Tape feeders are swapped by hand all day, and each is held by its own lever at the front of an aluminium shelf. Design the bar that the levers grip, so that the shelf itself does not wear.

Measure down from the shelf's top and outward from its front edge. The edge is 630 mm long and 30 mm high, with M5 threads 17 mm down, at 90 and 250 mm either side of the middle. Seventeen feeders stand at 19 mm pitch about the middle. Each slides in over the front edge on a tongue that reaches 2.5 mm down. Each has a hook whose inner face is 11 mm out, and that reaches 25 mm down. Some hooks pass in front of the screws. Allow 100 N a lever. 400 bars a year.

Wear decides the material: 304 stainless stands up to the levers without a coating that would rub off. The bar is laser-cut from 8 mm plate, drilled and countersunk.

Eight millimetres leaves 3 mm to the feeders' hooks. That gap also has to pass the fixing screws, since some lie behind a hook. M5 button heads stand 2.75 mm high and just clear, by 0.25 mm; a cap head of 5 mm would foul. Hot-rolled 8 mm plate can run 0.3 mm over, though, and then the button heads foul too. So the two holes 90 mm from the middle, which lie behind hooks, are countersunk to 11.5 mm on the outer face, for M5 countersunk screws; these lie flush, and leave the hooks the whole gap. The two holes at 250 mm are well beyond the last feeder, at 152 mm, and take button heads.

The top edge lies 3 mm below the shelf's top, so a feeder's tongue slides over it with 0.5 mm to spare. The bar runs the shelf's full 630 mm and is 40 mm high, with its lower edge 13 mm below the shelf. Four 5.5 mm holes take the screws.

CAD program (build123d, mm):

```python
"""Latch bar.

Its back lies on the shelf's front edge at y = 0, and -y is outward; z = 0 is the screws' line, 17 below the shelf's top.
"""

from build123d import *

SHELF_W = 630
LATCH_SCREWS = (-250, -90, 90, 250)
LATCH_T = 8
HOOKED_SCREWS, SINK_D = (-90, 90), 11.5    # behind feeders' hooks: M5 countersunk screws, flush
CUT = Mode.SUBTRACT


def spot(axis, u, v, w):
    return {"X": (w, u, v), "Y": (u, w, v), "Z": (u, v, w)}[axis]


def plane_of(axis, w):
    return {"X": Plane.YZ.offset(w), "Y": Plane.XZ.offset(-w), "Z": Plane.XY.offset(w)}[axis]


def block(x0, x1, y0, y1, z0, z1, mode=Mode.ADD):
    with Locations(((x0 + x1) / 2, (y0 + y1) / 2, (z0 + z1) / 2)):
        Box(abs(x1 - x0), abs(y1 - y0), abs(z1 - z0), mode=mode)


def rounds(axis, spots, d, a, b, mode=Mode.ADD):
    with BuildSketch(plane_of(axis, a)) as sketch:
        with Locations(*spots):
            Circle(d / 2)
    extrude(sketch.sketch, b - a, dir=spot(axis, 0, 0, 1), mode=mode)


def holes(axis, spots, d, a, b):
    rounds(axis, spots, d, a, b, CUT)


with BuildPart() as part:
    block(-SHELF_W / 2, SHELF_W / 2, -LATCH_T, 0, -26, 14)
    holes("Y", [(x, 0) for x in LATCH_SCREWS], 5.5, -LATCH_T, 0)
    with Locations(*[Plane((x, -LATCH_T, 0), z_dir=(0, 1, 0)) for x in HOOKED_SCREWS]):    # 90 degree countersinks
        Cone(SINK_D / 2, 5.5 / 2, (SINK_D - 5.5) / 2, align=(Align.CENTER, Align.CENTER, Align.MIN), mode=CUT)

result = part.part
```
